We need a carrier for the type, ratings and serial number of a small servo motor. It goes on the motor's front body, a nickel-plated cylinder 60 mm in diameter that runs straight from the mounting face to 52 mm behind it, where a cone begins. Four flats, 58 mm across, interrupt the cylinder and leave curved strips of about 60° between them. Stay on one strip, clear of its edges, and off the cone. The surface gets hot to the touch and is wiped daily with mild cleaner. Nothing may stand more than 0.5 mm proud. We build 400 motors a year.

A 60° strip on a 30 mm radius is about 31 mm wide. I make the label 25 mm wide, which leaves 6 mm to share between the two edges. Its length is 48 mm: set 2 mm behind the mounting face, it ends 2 mm short of the cone and never has to bend in two directions. At 50 mm it would end exactly where the cone begins. That would leave nothing for errors in cutting and placing, and a label glued on slightly too far back would run onto the cone and lift there.

The material is white PET film, 0.15 mm thick, well inside the 0.5 mm allowed. It is cut by laser, so a new size needs no tool, and formed to the 60 mm cylinder before it is glued on. Forming it first means that the adhesive does not have to hold the film in a bend on a warm surface.

CAD program (FreeCAD, mm):

```python
"""Rating label, curved about the motor's axis, Z. Z = 0 is its front end, 2 mm behind the mounting face."""

from math import degrees

import FreeCAD as App
import Part
from FreeCAD import Vector

FRONT_D = 60
LABEL_L = 48  # ends 2 mm short of the cone
LABEL_W = 25
LABEL_T = 0.15

angle = degrees(2 * LABEL_W / (FRONT_D + LABEL_T))
sector = Part.makeCylinder(FRONT_D / 2 + LABEL_T, LABEL_L, Vector(0, 0, 0), Vector(0, 0, 1), angle)
label = sector.cut(Part.makeCylinder(FRONT_D / 2, LABEL_L))

result = label
Part.show(result)
```
